- Closes a bay of small servos and cords that would otherwise lie open under a large hole in a robot base's top. Technicians take it off to reach the servos.
- Datum: the edge of the neighbouring deck plate at x = 0; y = 0 is the base's centreline.
- The hole in the top is 96 wide and ends in a half circle at x = 124. Hands and dropped things come through it.
- Four M4 standoffs, level with the deck's underside, at x = 8 and 126, y = ±68.
- Room above them: 14 mm to the top panel. Room sideways: x to 180, y to ±85.
- Load: a hand pressing down, 50 N at the middle.
- 100 a year, black like the rest of the base.

A flat lid on four standoffs needs no forming, so I cut it by laser from 3 mm black acrylic. It starts 0.5 mm from the deck and is 135.5 mm long, which takes it 12 mm past the end of the hole above.

At the standoffs it has to be 150 mm wide. Between them it only has to cover a 96 mm hole, so I cut it in to a waist of 112 mm, 8 mm more than the hole on each side. The waist's inner corners have 6 mm radius, since acrylic cracks from sharp ones. The outer corners have 3 mm.

Taken as a beam of 118 mm span and 112 width, 50 N in the middle gives 50 x 118 / 4 = 1,475 N mm over 168 mm³, or 9 MPa. That is well below what acrylic bears. The holes are 4.5 mm for M4 screws. The top panel covers these screws, so it comes off first; with the four screws out, the whole lid then lifts off.

The part in OpenSCAD (millimetres):

```openscad
// Bay lid. The deck's edge, x = 0 in the brief, is at x = 46 here; the lid's underside is on z = 0.

$fn = 96;

PANEL_T = 3;
CLEAR_M4 = 4.5;
DECK_X = [-59, 46];
DECK_W = 150;
UNDER_W = 112;  // of the lid's waist, which lies under the top's opening
LID_X = [DECK_X[1] + 0.5, 182];
LID_POSTS = [for (x = [54, 172], y = [-68, 68]) [x, y]];

module rounded_rectangle(size, r) {
    offset(r = r)
        offset(delta = -r)
            square(size, center = true);
}

// Closes the servo bay under the top's opening. With it and the tops off, a driver reaches the three screws of every digit servo.
module bay_lid() {
    near = LID_POSTS[0][0];
    far = LID_POSTS[3][0];

    linear_extrude(height = PANEL_T)
        difference() {
            translate([(LID_X[0] + LID_X[1]) / 2, 0])
                rounded_rectangle([LID_X[1] - LID_X[0], DECK_W], 3);

            for (post = LID_POSTS)
                translate(post)
                    circle(d = CLEAR_M4);

            // waist
            for (s = [-1, 1])
                translate([(near + far) / 2, s * DECK_W / 2])
                    rounded_rectangle([far - near - 14, DECK_W - UNDER_W], 6);
        }
}

bay_lid();
```
